A small tracked machine carries its tanks and control box on a 6 mm steel floor that overhangs the chassis rails. A bearer is needed under the overhang.

- Datum: the top outer edge of the rail. The rail's steel face drops at least 140 mm from there.
- The floor's underside is level with the datum, and its edge lies 310 mm out.
- Load: a full fuel tank of 78 kg, taken threefold over bumps, so 2.3 kN centred 171 mm out. One bearer must carry it alone.
- A track passes below. Its top comes within 94 mm of the floor.
- The floor is bolted to the rails and must lift off.
- Outdoors, with mud and wet chips.
- 480 a year, the same piece for left and right.

This is a short cantilever, so the depth belongs at the rail. I cut it from 8 mm S355 plate and weld it to the rail's face, with its top edge level so that the floor simply rests on it.

At the root it is 70 mm deep. The load gives 2,300 x 171 = 393 N m, and 8 x 70² / 6 = 6,530 mm³, so 60 MPa without any help from the floor. It keeps that depth for 50 mm, then tapers to 20 mm at the tip, where there is little moment left. The 70 mm leave 24 mm above the passing track.

The bearer is 295 mm long and ends 15 mm inside the floor's edge, so nothing sticks out to catch. A flat profile needs no folding, and being symmetrical through its thickness it fits either side.

CAD program (FreeCAD, mm):

```python
"""Floor bearer. y is measured outward from the machine's middle: the rail's top outer edge lies at y = BASE_OUT, z = 0."""

import FreeCAD as App
import Part
from FreeCAD import Vector

RIB_T = 8
HEAVY = 20
BASE_IN = 115
BASE_OUT = BASE_IN + HEAVY
FLOOR_Y = 445

corners = [(BASE_OUT, 0), (BASE_OUT, -70), (BASE_OUT + 50, -70), (FLOOR_Y - 15, -20), (FLOOR_Y - 15, 0)]
points = [Vector(-RIB_T / 2, y, z) for y, z in corners]
outline = Part.makePolygon(points + points[:1])
bearer = Part.Face(outline).extrude(Vector(RIB_T, 0, 0))

result = bearer
Part.show(result)
```
